A pool robot's battery rides in a float. Wanted is its lower half. Datum: underside of the keel, 3 mm aft of its middle, y toward the stern, z up.

- Upper half: meets it at z = 47, and at z = 38 forward of y = -134; there the plan is 240 mm wide, y = -146 to 143.
- Its sealing wall, 2.2 mm thick, follows a 196 x 222 mm rectangle (corners 18) centred on y = -3, and ends at z = 25.2 over a 3.5 mm cord.
- Screw posts of the upper half, 3.5 mm, end at z = 50: x = ±109 at y = -98, -35, 30, 92; (±56, -126), (0, -126), (±28, 116), (±86, 116).
- Battery: 1.23 kg, 113 x 133 mm, base z = 9, centred on y = -25; ears at x = ±64, y = -75 and 25, underside z = 21.
- A 14 mm cable with its gland leaves the stern at x = 0, z = 47, and needs 33 mm of width.
- Water outside the seal must drain. Sun.

Sealing the stepped outer edge would be difficult, so only a flat inner rectangle is kept dry. A ledge at z = 22.5 carries the cord between two low ribs, and the gap of 2.7 mm under the upper half's wall squeezes the 3.5 mm cord by 23%. Inside the ledge a basin goes down to the keel. The outer ring floods, and six slots at the bow drain it.

All fifteen screws pass up through hollow columns in that wet ring, outside the cord, so none can leak into the battery's room. The columns' wells are 27.5 mm deep. With a draft of 1 degree they would narrow from 8 mm to 7.0 mm at the seat, and a 3.5 mm pan head may itself be 7.0 mm wide, so it could jam before it clamps. Their draft is therefore 0.5 degrees, which leaves 7.5 mm there.

Ribs of 1.8 mm stiffen the basin's floor in both directions. They are cut out to the battery's shape, so they also hold it on all sides, and four posts take its ears. Walls are 2.5 mm in ASA, for the sun. A two-plate injection mould forms the hull, with the sprue in the middle of the bottom. The stern has a notch for the gland.

The part in CadQuery (millimetres):

```python
"""Float hull."""

import math
import cadquery as cq

WALL = 2.5
DRAFT = 1
FINE_DRAFT = 0.6  # ribs, bosses and deep walls
CORNER_R = 1.2
PILOT = {2.9: 2.3, 3.5: 2.8, 4.2: 3.3}  # holes for thread-forming screws
CLEAR = {2.9: 3.2, 3.5: 3.9, 4.2: 4.6, 3: 3.4, 4: 4.5}
BOSS = {2.9: 6.5, 3.5: 7.5, 4.2: 9}
WELL = {2.9: 6.6, 3.5: 7.8, 4.2: 9.2}  # room for a sunk head
FLOAT_HULL_ROWS = [(20, 117, 135, 137), (34, 119.5, 143, 142.3), (48, 120, 146, 142.7)]
FLOAT_SPLIT = [(-200, 38), (-134, 38, 6), (-122, 47, 6), (200, 47)]
FLOAT_BASIN, FLOAT_SEAL, FLOAT_SEAL_Y, FLOAT_CORD_D = (180, 206), (196, 222, 18), -3, 3.5
FLOAT_SCREWS = [(s * 109, y) for s in (-1, 1) for y in (-98, -35, 30, 92)] + [(s * x, y) for s in (-1, 1) for x, y in ((56, -126), (28, 116), (86, 116))] + [(0, -126)]
FLOAT_SEAT_Z = 50
FLOAT_GLAND_Z = 47
BOW_SLOTS = [(s * x, -136.5) for x in (53, 62, 71) for s in (1, -1)]
CELL_D, CELL_L, PACK_Y, PACK_Z, PACK_SCREWS = 18.4, 65, -25, 9, (64, 50)  # 18650 cells, 6 in series and 4 in parallel; forward, to balance the handle that the upper half has at its stern


def tan(degrees):
    return math.tan(math.radians(degrees))


def quarters(*points):
    """Each point in all four quarters."""
    return [(sx * x, sy * y) for x, y in points for sx in (1, -1) for sy in (1, -1)]


def about_y(corners):
    """An outline from its half at +x."""
    return [*corners, *[(-x, y, *r) for x, y, *r in reversed(corners)]]


def oblong(width, height, radius=0, at=(0, 0)):
    """Corners of a rectangle."""
    return [(at[0] + sx * width / 2, at[1] + sy * height / 2, radius) for sx, sy in ((1, 1), (-1, 1), (-1, -1), (1, -1))]


def outline(corners, level=0, inset=0, plane="XY"):
    """A wire through counterclockwise corners (x, y, radius) at a level over the plane, moved in all round by inset."""
    points = [cq.Vector(c[0], c[1]) for c in corners]
    turns = []
    for k, corner in enumerate(corners):
        a = (points[k] - points[k - 1]).normalized()
        b = (points[(k + 1) % len(points)] - points[k]).normalized()
        point = points[k] + cq.Vector(-a.y - b.y, a.x + b.x) * (inset / (1 + a.dot(b)))
        if len(corner) > 2 and corner[2]:
            radius = corner[2] - inset
            bend = a.getAngle(b)
            reach = radius * math.tan(bend / 2)
            middle = point + (b - a).normalized() * (radius / math.cos(bend / 2) - radius)
            turns.append((point - a * reach, middle, point + b * reach))
        else:
            turns.append((point,))
    first = turns[-1][-1]
    wire = cq.Workplane(plane).workplane(offset=level).moveTo(first.x, first.y)
    for start, *arc in turns:
        wire = wire.lineTo(start.x, start.y)
        if arc:
            wire = wire.threePointArc(*arc)
    return wire.close()


def prism(corners, start, end, draft=FINE_DRAFT, inset=0):
    """A solid from an outline at one level to another, narrowing by the draft."""
    far_inset = inset + abs(end - start) * tan(draft)
    wires = [outline(corners, start, inset).val(), outline(corners, end, far_inset).val()]
    return cq.Workplane(obj=cq.Solid.makeLoft(wires, True))


def pegs(d, start, end, at, draft=FINE_DRAFT):
    """Round bosses or holes, d across at the first level and narrowing by the draft toward the second."""
    height = abs(end - start)
    peg = cq.Solid.makeCone(d / 2, d / 2 - height * tan(draft), height, cq.Vector(0, 0, start), cq.Vector(0, 0, end - start))
    return cq.Workplane("XY").pushPoints(at).eachpoint(lambda place: peg.moved(place), True)


def fence(corners, width, start, end, draft=FINE_DRAFT):
    """A closed wall along an outline, of that width at its start."""
    return prism(corners, start, end, draft, -width / 2).cut(prism(corners, start, end, -draft, width / 2))


def float_plan(half, nose, tail):
    return about_y([(half - 22, -nose, 14), (half, 19 - nose, 12), (half, tail - 24, 12), (half - 20, tail, 12)])


def float_hull_body(inset=0):
    wires = [outline(float_plan(*row), z + lift * inset, inset).val() for (z, *row), lift in zip(FLOAT_HULL_ROWS, (1, 0.2, 1))]
    basin = prism(oblong(*FLOAT_BASIN, 18, (0, FLOAT_SEAL_Y)), FLOAT_HULL_ROWS[0][0] + inset, inset, 8, inset * 0.85)
    return cq.Workplane(obj=cq.Solid.makeLoft(wires, True)).union(basin)


def level_edges(z, x=200, y=200):
    """Selects the edges centred at a level, within x and y of the basin's middle."""
    return cq.selectors.BoxSelector((-x, FLOAT_SEAL_Y - y, z - 0.1), (x, FLOAT_SEAL_Y + y, z + 0.1))


FLOAT_LEDGE_Z = FLOAT_HULL_ROWS[0][0] + WALL
PACK_EARS = [(x, PACK_Y + y) for x, y in quarters(PACK_SCREWS)]
PACK_SEAT_Z, PACK_HALF = PACK_Z + 12, (3 * CELL_D + 1.5, CELL_L + 1.5)

# ribs that stiffen the bottom, and seat the pack on all sides
rib_z = FLOAT_HULL_ROWS[0][0] - 0.5
cradle = cq.Workplane("XY")
for x in (-1, -0.5, 0, 0.5, 1):
    cradle = cradle.add(prism(oblong(1.8, 240, 0, (x * PACK_SCREWS[0], 0)), 1, rib_z))
for y in (-1, 0, 1, 1.5):
    cradle = cradle.add(prism(oblong(200, 1.8, 0, (0, PACK_Y + y * (PACK_HALF[1] - 4))), 1, rib_z))
cradle = (
    cradle.combine()
    .intersect(float_hull_body(WALL / 2))
    .cut(prism(oblong(2 * PACK_HALF[0], 2 * PACK_HALF[1], 0, (0, PACK_Y)), PACK_Z, rib_z, -DRAFT, -0.15))
)

# the sharp inside corners: round the floor, under the ledge and at the ledge's outer edge
basin_reach = (FLOAT_BASIN[0] / 2 + 5, FLOAT_BASIN[1] / 2 + 5)
inside_corners = (
    level_edges(WALL)
    + level_edges(FLOAT_LEDGE_Z - WALL, *basin_reach)
    + (level_edges(FLOAT_LEDGE_Z) - level_edges(FLOAT_LEDGE_Z, *basin_reach))
)
hull = float_hull_body().cut(float_hull_body(WALL)).edges(inside_corners).fillet(CORNER_R)

# all that lies over the seam between top and hull
hull = hull.cut(outline([*FLOAT_SPLIT, (200, 200), (-200, 200)], plane="YZ").extrude(200, both=True))
hull = hull.cut(outline(about_y([(16.5, FLOAT_GLAND_Z - 17, 15), (18, 60)]), -130, plane="XZ").extrude(-20))

# two ribs make the gasket's groove
for s in (1, -1):
    step = s * (FLOAT_CORD_D + 2.6)
    seal = oblong(FLOAT_SEAL[0] + step, FLOAT_SEAL[1] + step, FLOAT_SEAL[2] + step / 2, (0, FLOAT_SEAL_Y))
    hull = hull.union(fence(seal, 1.9, FLOAT_LEDGE_Z - 1, FLOAT_LEDGE_Z + 5.5, DRAFT))

hull = hull.union(pegs(WELL[3.5] + 4.2, FLOAT_LEDGE_Z - 1, FLOAT_SEAT_Z, FLOAT_SCREWS, DRAFT))
hull = hull.cut(pegs(WELL[3.5] + 0.2, FLOAT_LEDGE_Z - WALL, FLOAT_SEAT_Z - WALL, FLOAT_SCREWS, 0.5))  # at 1 degree these deep wells would pinch the screws' heads
hull = hull.cut(
    cq.Workplane("XY", origin=(0, 0, FLOAT_SEAT_Z - WALL)).pushPoints(FLOAT_SCREWS).circle(CLEAR[3.5] / 2).extrude(WALL)
)

hull = hull.union(cradle)
hull = hull.union(pegs(BOSS[3.5], PACK_SEAT_Z, 1, PACK_EARS, -FINE_DRAFT))
hull = hull.cut(pegs(PILOT[3.5], PACK_SEAT_Z, WALL + 0.5, PACK_EARS))

for at in BOW_SLOTS:
    hull = hull.cut(prism(oblong(6, 7, 1, at), FLOAT_LEDGE_Z - WALL, 36, DRAFT))  # the space outside the seal drains here

result = hull
```
